- Joins shoulder and elbow of a 300 kg robot arm. Datum: shoulder axis; x to the elbow, y along the axis, z across.
- Shoulder reducer: face y = -80, spigot 290, 18 M16 on 236. Elbow reducer: x = 1150, face y = -200, spigot 240, 15 M16 on 190. Both lie on the +y side.
- Peak torque: 17 and 12 kNm.
- Counterbalance: 25 mm pin at (24, -245, 212), eye 55 wide, 42 kN.
- Shoulder stops, 260 kN: an M10 buffer mounts at (74, -100, -236), facing -x; another strikes at (0, -115, 234).
- Elbow buffers, 200 kN, strike 182 to 240 from the elbow at y = -140, on faces at -8° and +9° to the centre line.
- A 36 mm harness enters at the shoulder and leaves toward +y at x = 600.
- Hose clamps: M8 pairs, 76 apart, at (190, -404) and (800, -374).
- Zeroing: M10 cartridge at (910, -133, 0), notch at (118, -72, -204).
- 200 a year.

Both reducers sit on one side, so the link is a single hollow beam screwed to their faces. The harness runs inside it. Ductile iron, sand cast, gives box, fork and stop lugs in one piece, and 200 a year carry the pattern.

The wall is 15 mm. At the waist the box is about 250 x 190 mm, roughly 0.8 million mm³ of section modulus, so the full 17 kNm gives about 21 MPa. A crash on a shoulder stop bends it harder: 260 kN at 234 mm is 61 kNm, about 76 MPa even if all of it reached the waist, where EN-GJS-500-7 yields at about 320. It widens to 400 mm at the shoulder and 324 at the elbow, round the screw circles. The webs under the screws are 30 mm thick.

The stops shape the rest. The elbow stop is a buttress from side wall to side wall, and its faces point at the elbow's axis, so the buffers meet them squarely. The shoulder lugs are tied back to the hub.

The counterbalance's fork is milled to a 56 mm gap, 1 mm over the eye. An 84 mm opening at x = 600 lets the harness out at z = 0, on the neutral axis, where the reducers' torque stresses the wall least.

CAD program (FreeCAD, mm):

```python
"""Link arm."""

import math
import FreeCAD as App
import Part
from FreeCAD import Vector

LINK_LENGTH = 1150
PITCH = {3: 0.5, 4: 0.7, 5: 0.8, 6: 1, 8: 1.25, 10: 1.5, 12: 1.75, 16: 2, 20: 2.5, 24: 3}
TAP_DRILL = {3: 2.5, 4: 3.3, 5: 4.2, 6: 5, 8: 6.8, 10: 8.5, 12: 10.2, 16: 14, 20: 17.5, 24: 21}
CLEAR = {3: 3.4, 4: 4.5, 5: 5.5, 6: 6.6, 8: 9, 10: 11, 12: 13.5, 16: 17.5, 20: 22, 24: 26}
STOCK = 3  # on cast faces that are machined
LEAD_IN = 0.8
LONG_GAUGE = 75
GAUGE_GAP = 2
WAYS = {"+X": (1, 0, 0), "-X": (-1, 0, 0), "+Y": (0, 1, 0), "-Y": (0, -1, 0), "+Z": (0, 0, 1), "-Z": (0, 0, -1)}
X, Y, Z = Vector(1, 0, 0), Vector(0, 1, 0), Vector(0, 0, 1)


def way(up):
    return Vector(WAYS.get(up, up)).normalize()


def facing(at, up="+Z"):
    """The place whose z points along up."""
    z = way(up)
    x = Y if up in ("+X", "-X") else X
    return App.Placement(Vector(at), App.Rotation(x, z.cross(x), z, "ZXY"))


def polar(r, angle):
    return r * math.cos(math.radians(angle)), r * math.sin(math.radians(angle))


def around(count, first=0):
    return [first + 360 * k / count for k in range(count)]


def outline(points, r=0, u=X, v=Z):
    """A face through corners (u, v) or (u, v, radius)."""
    places = [u * p[0] + v * p[1] for p in points]
    corners = []
    for k, p in enumerate(places):
        radius = points[k][2] if len(points[k]) > 2 else r
        if not radius:
            corners.append((p,))
            continue
        a = (places[k - 1] - p).normalize()
        b = (places[(k + 1) % len(places)] - p).normalize()
        half = a.getAngle(b) / 2
        run = radius / math.tan(half)
        corners.append((p + a * run, p + (a + b).normalize() * (radius / math.sin(half) - radius), p + b * run))
    edges = []
    for here, after in zip(corners, corners[1:] + corners[:1]):
        if len(here) == 3:
            edges.append(Part.Arc(*here).toShape())
        if (after[0] - here[-1]).Length > 1e-6:
            edges.append(Part.LineSegment(here[-1], after[0]).toShape())
    return Part.Face(Part.Wire(edges))


def oblong(x0, x1, y0, y1, r=0, u=X, v=Z):
    return outline([(x0, y0), (x1, y0), (x1, y1), (x0, y1)], r, u, v)


def belt_line(x0, r0, x1, r1, waist=None):
    """Two circles on the x axis, joined by tangents, or by hollow arcs of radius waist."""
    if waist:
        cx = (x0 + x1) / 2 + ((r0 + waist) ** 2 - (r1 + waist) ** 2) / (2 * (x1 - x0))
        centre = Vector(cx, 0, math.sqrt((r0 + waist) ** 2 - (cx - x0) ** 2))
        a, b = [Vector(x, 0, 0) + (centre - Vector(x, 0, 0)).normalize() * r for x, r in ((x0, r0), (x1, r1))]
        side = Part.Arc(a, centre - Vector(0, 0, waist), b).toShape()
    else:
        angle = math.acos((r0 - r1) / (x1 - x0))
        a, b = [Vector(x + r * math.cos(angle), 0, r * math.sin(angle)) for x, r in ((x0, r0), (x1, r1))]
        side = Part.LineSegment(a, b).toShape()
    return Part.Face(Part.Wire([Part.Arc(a, Vector(x0 - r0, 0, 0), Vector(a.x, 0, -a.z)).toShape(), side.mirror(Vector(), Z),
                                Part.Arc(Vector(b.x, 0, -b.z), Vector(x1 + r1, 0, 0), b).toShape(), side]))


def round_rims(solid, along, r):
    """Rounds the rims of the first and last faces along a direction."""
    ends = sorted(solid.Faces, key=lambda f: f.CenterOfMass.dot(along))
    return solid.makeFillet(r, ends[0].Edges + ends[-1].Edges)


def slab(face, start, end, edge=0):
    """Extrudes a face (x, z) along Y, and rounds both its rims by edge."""
    solid = face.translated(Vector(0, start, 0)).extrude(Vector(0, end - start, 0))
    return round_rims(solid, Y, edge) if edge else solid


def turned(profile, place):
    """Revolves corners (r, z) or (r, z, radius) about the z of the place."""
    return outline(profile).revolve(Vector(), Z, 360).transformed(place.toMatrix())


def sleeve(d, z0, z1, c=0):
    """The profile of a disc, with chamfers c."""
    r = d / 2
    rim = [(r - c, z0), (r, z0 + c), (r, z1 - c), (r - c, z1)] if c else [(r, z0), (r, z1)]
    return [(0, z0), *rim, (0, z1)]


def seat(at, up, d, depth=STOCK + 1, inner=0, fit=False):
    r = d / 2
    mouth = [(r, depth - LEAD_IN), (r + LEAD_IN, depth)] if fit else [(r, depth)]
    return turned([(inner / 2, 0), (r, 0), *mouth, (inner / 2, depth)], facing(at, up))


def pad(at, up, w, h, depth=STOCK + 1, r=10):
    solid = oblong(-w / 2, w / 2, -h / 2, h / 2, r, X, Y).extrude(Vector(0, 0, depth))
    return solid.transformed(facing(at, up).toMatrix())


def hole(at, up, d, depth, kind="drill"):
    r = {"tap": TAP_DRILL.get(d), "ream": d - (0.2 if d <= 13 else 0.5)}.get(kind, d) / 2
    drilled = depth + (2.5 * PITCH[d] if kind == "tap" else 0)
    steps = dict.fromkeys([(r, -drilled), (r, -depth), (d / 2, -depth)])
    return turned([(0, -drilled - 0.6 * r), *steps, (d / 2, 0), (0, 0)], facing(at, up))


def hole_circle(at, up, pcd, angles, d, depth, kind="drill"):
    place = facing(at, up)
    return [hole(place.multVec(Vector(*polar(pcd / 2, a))), up, d, depth, kind) for a in angles]


def gauge_holes(tip, up, through):
    """The seat of a long zeroing cartridge whose pin rests at tip."""
    at = Vector(tip) + way(up) * LONG_GAUGE
    return [hole(at, up, 10, 22, "tap"), hole(at, up, TAP_DRILL[10], through)]


def gauge_notch(at, up):
    return hole(at, up, 6, 1)


SIDES = (1, -1)
A2_CARRIER, A2_OUTPUT = 290, (236, around(18, 10))
A3_CARRIER, A3_OUTPUT = 240, (190, around(15, 12))
A2_FACE = -80
A2_STOP_Y = (-128, -72)
A2_GAUGE_R = 235
A2_GAUGE_ANGLE = 30
BALANCER_Y = -245
POST_SCREWS = (-38, 38)
HARNESS_SCREWS = (-32, 32)
SHOULDER_R, ELBOW_R, WAIST_ARC, LINK_WALL, LINK_WEB = 200, 162, 2950, 15, 30
A3_FACE = -200
BALANCER_EYE, FORK_GAP, FORK_BOSS = (24, 212), 56, 38
LINK_OUTER = [(-230, -160), (125, -394, 200), (930, -350, 900), (1340, -246)]  # plan of the outer face
LINK_INNER = [(1340, -216), (900, -216, 900), (260, -96, 600), (-230, -96)]
LINK_CLAMPS = [(190, -404), (800, -374)]
A3_STOP_X, A3_STOP_ANGLES, A3_STOP_TOP, A3_DRUM_R, A3_GAUGE_Y = (910, 968), (-8, 9), -120, 163, -133
HEEL_Y, HEEL_TOP = (-144, -92), 254  # the face that meets the rear A2 buffer
LINK_HARNESS_AT, LINK_EXIT_AT, EXIT_SCREWS = (40, A2_FACE - LINK_WEB - 2, 0), (600, -148, 0), (-56, 56)
LINK_A2_HOLES = hole_circle((0, A2_FACE - LINK_WEB, 0), "-Y", *A2_OUTPUT, CLEAR[16], LINK_WEB + 1)
LINK_A3_HOLES = hole_circle((LINK_LENGTH, A3_FACE - LINK_WEB, 0), "-Y", *A3_OUTPUT, CLEAR[16], LINK_WEB + 1)
LINK_JACK_HOLES = [h for x, face, pcd in ((0, A2_FACE, 160), (LINK_LENGTH, A3_FACE, 110))  # to push the link off its reducers
                   for h in hole_circle((x, face - LINK_WEB - 2, 0), "-Y", pcd, around(3), 8, LINK_WEB, "tap")]
LINK_CLAMP_HOLES = [hole((x + dx, y, 0), "-Y", 8, 16, "tap") for x, y in LINK_CLAMPS for dx in POST_SCREWS]
LINK_BOSSES = [(x, y, s * z) for x, y, z in ((300, -390, 78), (445, -383, 78), (770, -367, 58)) for s in SIDES]
LINK_BOSS_HOLES = [hole(at, "-Y", 10, 14, "tap") for at in LINK_BOSSES]
LINK_BUFFER_HOLES = [hole((74, -100, -236), "-X", 10, 18, "tap")]
LINK_RIDGE_HOLES = [hole((LINK_LENGTH + 179 * x, -238, 179 * z), (x, 0, z), 10, 14, "tap")
                    for x, z in [polar(1, a) for a in (48, 56, 64, -44, -52, -60)]]
LINK_EARTH_HOLE = hole((0, A2_FACE - LINK_WEB - 2, 0), "-Y", 6, 12, "tap")
LINK_PIN_AT = (BALANCER_EYE[0], -312, BALANCER_EYE[1])
LINK_PIN_HOLE = hole(LINK_PIN_AT, "-Y", 25, 136, "ream")
LINK_HARNESS_HOLES = [*[hole((*LINK_HARNESS_AT[:2], z), "-Y", 8, 16, "tap") for z in HARNESS_SCREWS],
                      *[hole((*LINK_EXIT_AT[:2], z), "+Y", 8, 16, "tap") for z in EXIT_SCREWS]]
A3_GAUGE = gauge_holes((LINK_LENGTH - A3_DRUM_R - GAUGE_GAP, A3_GAUGE_Y, 0), "-X", 60)
A2_NOTCH_X, A2_NOTCH_Z = polar(A2_GAUGE_R, A2_GAUGE_ANGLE - 90)
LINK_CUTS = [seat((0, A2_FACE + 6, 0), "+Y", 350, inner=270), seat((0, A2_FACE, 0), "+Y", A2_CARRIER, 6, 150, True),
             seat((LINK_LENGTH, A3_FACE + 6, 0), "+Y", 282, inner=220), seat((LINK_LENGTH, A3_FACE, 0), "+Y", A3_CARRIER, 6, 120, True),
             *[pad((x, y, 0), "-Y", 124, 70) for x, y in LINK_CLAMPS],
             *[seat((x, face - LINK_WEB, 0), "-Y", output[0] + 27, inner=output[0] - 45)
               for x, face, output in ((0, A2_FACE, A2_OUTPUT), (LINK_LENGTH, A3_FACE, A3_OUTPUT))],
             *LINK_A2_HOLES, *LINK_A3_HOLES, *LINK_JACK_HOLES, *LINK_CLAMP_HOLES, *LINK_BOSS_HOLES,
             *LINK_RIDGE_HOLES, *LINK_BUFFER_HOLES, seat(LINK_PIN_AT, "-Y", 34, 50), LINK_PIN_HOLE, LINK_EARTH_HOLE,
             pad((BALANCER_EYE[0], BALANCER_Y, BALANCER_EYE[1] - 22), "+Z", FORK_BOSS + 26, FORK_GAP, 44),  # the fork's cheeks, to size from the A2 face
             pad(LINK_EXIT_AT, "+Y", 112, 150), *LINK_HARNESS_HOLES, *A3_GAUGE, gauge_notch((A2_NOTCH_X, A2_STOP_Y[1], A2_NOTCH_Z), "+Y")]


def middle(edge):
    return (edge.FirstParameter + edge.LastParameter) / 2


def body(wall):
    side = slab(belt_line(0, SHOULDER_R - wall, LINK_LENGTH, ELBOW_R - wall, WAIST_ARC + wall), -450, 0)
    plan = [(p[0], p[1] + wall, *p[2:]) for p in LINK_OUTER] + [(p[0], p[1] - wall - bool(wall), *p[2:]) for p in LINK_INNER]
    if wall:
        plan = plan[:3] + [(1290, -244), (1290, -232)] + plan[5:]
    top = outline(plan, 0, X, Y).translated(Vector(0, 0, -300)).extrude(Vector(0, 0, 600))
    shape = side.common(top).Solids[0]
    rims = [e for e in shape.Edges if abs(e.tangentAt(middle(e)).y) < 0.9]
    return shape.makeFillet(5 if wall else 17, rims).removeSplitter()


def blend(shape, feature, r):
    """Rounds the edges where a feature meets the outside of the body."""
    skins = [outside.Shells[0], Part.Compound(feature.Shells)]
    root = []
    for e in shape.Edges:
        point = Part.Vertex(e.valueAt(middle(e)))
        if all(skin.distToShape(point)[0] < 0.01 for skin in skins):
            root.append(e)
    start = Part.Vertex(0, 0, SHOULDER_R)
    root.sort(key=lambda e: e.distToShape(start)[0])
    return shape.makeFillet(r, root).removeSplitter()


def buttress(x):
    """A section of the A3 stop, whose two faces point at the axis."""
    low, high = [(LINK_LENGTH - x) * math.tan(math.radians(angle)) for angle in A3_STOP_ANGLES]
    face = outline([(-228, -122), (-212, -122), (-182, low, 14), (A3_STOP_TOP, low, 5), (A3_STOP_TOP, high, 5), (-182, high, 14),
                    (-212, 122), (-228, 122)], 0, Y, Z)
    return face.translated(Vector(x, 0, 0)).OuterWire


a2, a3 = facing((0, 0, 0), "+Y"), facing((LINK_LENGTH, 0, 0), "+Y")
outside, room, cheek = body(0), body(LINK_WALL), FORK_GAP / 2 + STOCK

link = outside
for hub, face, carrier, rim in ((a2, A2_FACE, A2_CARRIER, 168), (a3, A3_FACE, A3_CARRIER, 136)):
    r = carrier / 2
    link = link.fuse(turned([(0, face - 28), (rim, face - 28), (rim, face + 6 + STOCK), (r - STOCK, face + 6 + STOCK), (r - STOCK, face + STOCK),
                             (r - 52, face + STOCK), (r - 58, face - 6), (0, face - 6)], hub))

fork = slab(outline([(-45, 120), (-16, 252, 38), (64, 252, 38), (130, 120)]), -314, -176, 8)
link = blend(link.fuse(fork), fork, 16)

link = link.fuse(slab(outline([(-10, 180), (20, 244, 8), (52, 244, 8), (110, 180)]), -142, -100, 6))  # lug for the rear A2 buffer
block = Part.makeBox(38, 52, 21, Vector(18, -136, 222))
link = link.fuse(block.makeFillet(5, block.Edges))
link = link.fuse(slab(outline([(-70, 150, 6), (0, 202, 8), (0, HEEL_TOP, 6), (24, HEEL_TOP - 4, 10), (66, 150, 6)]), *HEEL_Y, 4))  # its heel

boss = slab(outline([(74, -170), (74, -266, 8), (150, -250, 90), (250, -150)]), *A2_STOP_Y, 7)  # boss of the front A2 buffer
link = blend(link.fuse(boss), boss, 6)
link = link.fuse(slab(outline([(-20, -160), (90, -210), (200, -166), (90, -120)], 6), -116, A2_STOP_Y[1] - 4, 3))  # ties it to the hub

# the A3 stop, a buttress from side wall to side wall
stop = Part.makeLoft([buttress(x) for x in A3_STOP_X], True, True)
link = link.fuse(round_rims(stop, X, 4))
link = link.fuse(slab(oblong(950, 1070, -60, 60, 8), -228, A3_FACE, 3))  # ties it to the hub, whose riser feeds it

x, y, _ = LINK_EXIT_AT
link = link.fuse(slab(oblong(x - 52, x + 52, -70, 70, 30), y - 30, y + STOCK))
for x, y in LINK_CLAMPS:
    link = link.fuse(slab(oblong(x - 54, x + 54, -26, 26, 12), y - STOCK, y + 40))

bosses = [turned([(0, -18), (19, -18), (14, 0, 3), (0, 0)], facing(at, "-Y")) for at in LINK_BOSSES]
link = blend(link.fuse(bosses), Part.Compound(bosses), 6)

# seats for extra A3 stops
ridge = turned([(150, -256), (178, -256, 5), (178, -220, 5), (150, -220)], a3)
ridge = ridge.cut(Part.makeBox(305, 100, 400, Vector(900, -300, -200)))
ridge = ridge.cut(Part.makeBox(200, 100, 205, Vector(1200, -300, -95)))
link = link.fuse(ridge.Solids).removeSplitter()

link = link.cut(room).removeSplitter()
link = link.cut(slab(outline([(-260, 60), (-60, 150), (20, 166), (72, 176, 10), (100, 300), (-260, 300)]), BALANCER_Y - cheek, BALANCER_Y + cheek))
eye = (BALANCER_EYE[0], BALANCER_Y, BALANCER_EYE[1])
link = link.fuse([turned(sleeve(FORK_BOSS, FORK_GAP / 2 - STOCK, cheek + 4), facing(eye, up)) for up in ("+Y", "-Y")])
link = link.cut(turned(sleeve(38, -176, -154, 2), facing((BALANCER_EYE[0], 0, BALANCER_EYE[1]), "+Y")))  # room for the pin's circlip
link = link.cut(turned(sleeve(284, -450, A2_FACE - LINK_WEB - 2), a2))
mouth = slab(belt_line(1058, 104, LINK_LENGTH, 124), -450, A3_FACE - LINK_WEB - 2)
link = blend(link.cut(mouth), mouth, 8)
link = link.cut(turned(sleeve(84, -240, -100), facing((600, 0, 0), "+Y")))  # the harness leaves here

casting = link.removeSplitter()
result = casting.cut(LINK_CUTS)
Part.show(result)
```
